Body of a vertical axis, 400 a year. Datum: middle of the base's front face; x up, y left, z forward. Ends at x = ±150.

- Rail 15 wide, 210 long, centred on x = -2, y = 0, its underside at z = -1; M3 at 40 pitch.
- Motor behind at (115, -26): 42.3 square, pilot 22, M3 on 31 square, shaft 24 long. Its pulley's set screws sit at z = 16.5.
- Idler at (-125, -26) on a flush bar 51 x 12 x 6, shifted 3 each way by an M3 screw from below.
- Jack plate on the lower end, 1.5 thick, under that screw's head: held by an M3 at y = -14. Both screws at z = -3.5.
- Home switch at (111, 9).
- Carriage behind: M4 at x = 52 and -46, y = ±26; dowels at x = 52, y = ±35.
- End blocks: M4 from behind, x = ±143.5, y = ±38.
- Motor cover posts behind, M3: (98, 38), (98, 22), (82, -38).

The slide's arms pass both sides at z = 27. A fixed beam lies at z = -13. Width at most 104. The slide hangs 31 N, 82 ahead; the belt peaks at 60 N.

The body is a mounting plate that also has to enclose the belt, so I use an extruded 6063-T6 channel, 100 wide and 300 long. Its base is 8 thick and its 4 mm sides stop at z = 26, just behind the slide's arms. The 31 N load at 82 mm is only 2.5 N m, which this section carries easily.

The motor's shaft is short for this base. With the motor flat on the back, it would end at z = 16 and miss the middle of the set screws. A pocket 5 deep brings the shaft's end to z = 21 and leaves 3 of base under the M3 heads.

The rail lies in a groove 1 deep against a shoulder. The idler's bar has a 6 mm pocket with a slot for its locking screws. Countersinks keep the M4 heads flush under belt and slide.

The profile is sawn, milled from behind and then from the front, drilled and tapped in its lower end, and powder-coated with the seats masked.

The model, in FreeCAD:

```python
"""Z body. Origin and axes are the brief's; x, y and z are also called u, v and w."""

import FreeCAD as App
import Part
from FreeCAD import Vector

BEAM_Z = 431
SLOT_H = 14
STRIP_H = 84
HEAD_W, HEAD_H, HEAD_Z = 100, 300, 428
HEAD_SEAM = 89
HEAD_SEAT = 115
HEAD_WALL = 4
HEAD_BLOCK = 13
HEAD_BLOCK_SCREWS = 38
JACK_PLATE_SCREW = 12
BOX_POSTS = [(-38, 526), (-22, 526), (38, 510)]
RIB_SCREWS = 26
RIB_DOWELS = 35
RIB_V = (STRIP_H + SLOT_H) / 2
SLIDE_BOSS = 88
BED_T = 8
RAIL_SINK, RAIL_ROOM, RAIL_SEAT_R = 1, 1, 5  # each rail lies in a milled groove, pushed against the shoulder at -v
TENSION_W, TENSION_T, TENSION_L, TENSION_R, TENSION_NOSE, TENSION_TRAVEL, TENSION_SCREWS = 12, 6, 51, 3, 15, 3, (14, 28)
TENSION_POCKET = TENSION_L + 2 * TENSION_TRAVEL, TENSION_W + 0.4
TENSION_SLOT = TENSION_SCREWS[1] - TENSION_SCREWS[0] + 2 * TENSION_TRAVEL + 3.4, 3.4
JACK_W = -3.5
PILOT_PLAY, PILOT_LEAD_IN, MOTOR_ROOM, MOTOR_POCKET_R = 0.1, 0.5, 0.7, 5
SWITCH_HOLES = 17
SWITCH_LEAD = 4
LEAD_HOLE = 4.2
FLAG_L = 20
CLEAR = {3: 3.4, 4: 4.5}  # ISO 273, medium
HEADS = {"Flush": {3: (6.72, 1.86, 2), 4: (8.96, 2.48, 2.5)}}  # diameter, height, key
DOWEL_D = 4


class Guide:
    """A miniature profile rail and its block."""

    def __init__(self, width, pitch):
        self.width = width
        self.pitch = pitch


class Motor:
    """A NEMA stepper motor."""

    def __init__(self, side, bolts, pilot):
        self.side = side
        self.bolts = bolts
        self.pilot = pilot


GUIDE_15 = Guide(width=15, pitch=40)
NEMA_17 = Motor(side=42.3, bolts=31, pilot=22)


class Slide:
    """One belt-driven axis, in its own frame."""

    def __init__(self, home, car, car_l, guide, rails, rail_mid, rail_l, motor,
                 motor_u, idler_u, bed_end, belt_v, switch_v, motor_sink):
        self.home = home  # the end, +1 or -1, at which it stands and has its switch
        self.car = car  # middle of the carriage
        self.car_l = car_l
        self.guide = guide
        self.rails = rails
        self.rail_mid = rail_mid
        self.rail_l = rail_l
        self.motor = motor
        self.motor_u = motor_u
        self.idler_u = idler_u
        self.bed_end = bed_end  # beyond the idler
        self.belt_v = belt_v
        self.switch_v = switch_v
        self.motor_sink = motor_sink  # into the bed's underside

    @property
    def rail_seats(self):
        return [((self.rail_mid, v + RAIL_ROOM / 2), (self.rail_l + 2 * RAIL_SEAT_R, self.guide.width + RAIL_ROOM)) for v in self.rails]

    @property
    def motor_w(self):
        return self.motor_sink - BED_T

    @property
    def rail_holes(self):
        count = int((self.rail_l - 10) // self.guide.pitch) + 1
        return [(self.rail_mid + (k - (count - 1) / 2) * self.guide.pitch, v) for v in self.rails for k in range(count)]

    @property
    def motor_holes(self):
        return [(self.motor_u + a, self.belt_v + b) for a, b in corners(self.motor.bolts, self.motor.bolts)]

    @property
    def inward(self):
        return 1 if self.motor_u > self.idler_u else -1

    @property
    def tension_pocket(self):
        return self.idler_u + self.inward * (TENSION_L / 2 - TENSION_NOSE), self.belt_v

    @property
    def tension_slot(self):
        return self.idler_u + self.inward * sum(TENSION_SCREWS) / 2, self.belt_v

    @property
    def jack(self):
        return self.bed_end, self.belt_v, JACK_W

    @property
    def switch_u(self):
        return self.car + self.home * (self.car_l / 2 + FLAG_L - 1)

    @property
    def switch_holes(self):
        return [(self.switch_u, self.switch_v + s * SWITCH_HOLES / 2) for s in (-1, 1)]


Z_AXIS = Slide(home=1, car=48, car_l=SLIDE_BOSS, guide=GUIDE_15, rails=(0,), rail_mid=-2, rail_l=210, motor=NEMA_17,
               motor_u=115, idler_u=-125, bed_end=-HEAD_H / 2, belt_v=-26, switch_v=9, motor_sink=5)
UP = Vector(0, 0, 1)
DOWN = Vector(0, 0, -1)
LEFT = Vector(-1, 0, 0)


def corners(a, b):
    return [(i * a / 2, j * b / 2) for i in (-1, 1) for j in (-1, 1)]


def level(points, z):
    return [(x, y, z) for x, y in points]


def about(size):
    return -size / 2, size / 2


def holes(points, way, d, depth):
    """Holes from the face that looks the given way. At a thread's major diameter they are tapped."""
    return [Part.makeCylinder(d / 2, depth, Vector(*p), way * -1) for p in points]


def countersunk(points, way, d, mouth, depth):
    cones = [Part.makeCone(mouth / 2, d / 2, (mouth - d) / 2, Vector(*p), way * -1) for p in points]
    return holes(points, way, d, depth) + cones


def for_flush(points, way, m, depth):
    return countersunk(points, way, CLEAR[m], HEADS["Flush"][m][0], depth)


def pocket(point, way, long, wide, r, depth):
    """A pocket with round corners, sunk from the point in a face that looks up or down."""
    x, y, z = point
    bottom = z - depth if way.z > 0 else z
    box = Part.makeBox(long, wide, depth, Vector(x - long / 2, y - wide / 2, bottom))
    return box.makeFillet(r, [e for e in box.Edges if e.BoundBox.ZLength > depth / 2])


def slot(point, long, wide, depth):
    """A slot along x, sunk from the point."""
    r = wide / 2
    a = long / 2
    s = a - r
    outline = Part.Wire([
        Part.LineSegment(Vector(-s, -r, 0), Vector(s, -r, 0)).toShape(),
        Part.Arc(Vector(s, -r, 0), Vector(a, 0, 0), Vector(s, r, 0)).toShape(),
        Part.LineSegment(Vector(s, r, 0), Vector(-s, r, 0)).toShape(),
        Part.Arc(Vector(-s, r, 0), Vector(-a, 0, 0), Vector(-s, -r, 0)).toShape(),
    ])
    return Part.Face(outline).extrude(Vector(0, 0, -depth)).translated(Vector(*point))


def dowel_holes(points, way, depth):
    return countersunk(points, way, DOWEL_D + 0.02, DOWEL_D + 0.8, depth)


def bed_features(axis):
    """What each axis asks of its bed: the rails' seats and screws, the motor's pilot and screws, the tension bar's pocket, slot and jack screw, and the switch."""
    cuts = [pocket((*middle, 0), UP, *size, RAIL_SEAT_R, RAIL_SINK) for middle, size in axis.rail_seats]
    cuts += holes(level(axis.rail_holes + axis.switch_holes, 0), UP, 3, BED_T)
    cuts += holes([(axis.switch_u, axis.switch_v + SWITCH_LEAD, 0)], UP, LEAD_HOLE, BED_T)
    side = axis.motor.side + MOTOR_ROOM
    cuts.append(pocket((axis.motor_u, axis.belt_v, -BED_T), DOWN, side, side, MOTOR_POCKET_R, axis.motor_sink))
    pilot = axis.motor.pilot + PILOT_PLAY
    cuts += countersunk([(axis.motor_u, axis.belt_v, axis.motor_w)], DOWN, pilot, pilot + 2 * PILOT_LEAD_IN, BED_T)
    cuts += holes(level(axis.motor_holes, 0), UP, CLEAR[3], BED_T)
    cuts.append(pocket((*axis.tension_pocket, 0), UP, *TENSION_POCKET, TENSION_R, TENSION_T))
    cuts.append(slot((*axis.tension_slot, 0), *TENSION_SLOT, BED_T))
    cuts += for_flush([axis.jack], Vector(-axis.inward, 0, 0), 3, abs(axis.bed_end - axis.idler_u))
    return cuts


RIB_HOLES = corners(2 * RIB_SCREWS, 2 * RIB_V)


def z_body_section():
    """The extruded channel, as v and w."""
    a, high = HEAD_W / 2, HEAD_SEAT - HEAD_SEAM
    half = [(a, -BED_T), (a, high), (a - HEAD_WALL, high), (a - HEAD_WALL, 0)]
    return half + [(-v, w) for v, w in half[::-1]]


POST_HOLES = [(z - HEAD_Z, -x) for x, z in BOX_POSTS]
HEAD_RIB_HOLES = [(BEAM_Z - HEAD_Z + v, u) for u, v in RIB_HOLES]
HEAD_BLOCK_HOLES = corners(HEAD_H - HEAD_BLOCK, 2 * HEAD_BLOCK_SCREWS)

section = [Vector(-HEAD_H / 2, v, w) for v, w in z_body_section()]
part = Part.Face(Part.makePolygon(section + section[:1])).extrude(Vector(HEAD_H, 0, 0))

cuts = bed_features(Z_AXIS)
cuts += for_flush(level(HEAD_RIB_HOLES, 0), UP, 4, BED_T)
cuts += for_flush(level(HEAD_BLOCK_HOLES, -BED_T), DOWN, 4, BED_T)
cuts += dowel_holes([(BEAM_Z - HEAD_Z + RIB_V, v, -BED_T) for v in about(2 * RIB_DOWELS)], DOWN, BED_T)
cuts += holes(level(POST_HOLES, 0), UP, CLEAR[3], BED_T)
cuts += countersunk([(-HEAD_H / 2, Z_AXIS.belt_v + JACK_PLATE_SCREW, JACK_W)], LEFT, 3, 4.2, 8)
for c in cuts:
    part = part.cut(c)

result = part.removeSplitter()
Part.show(result)
```
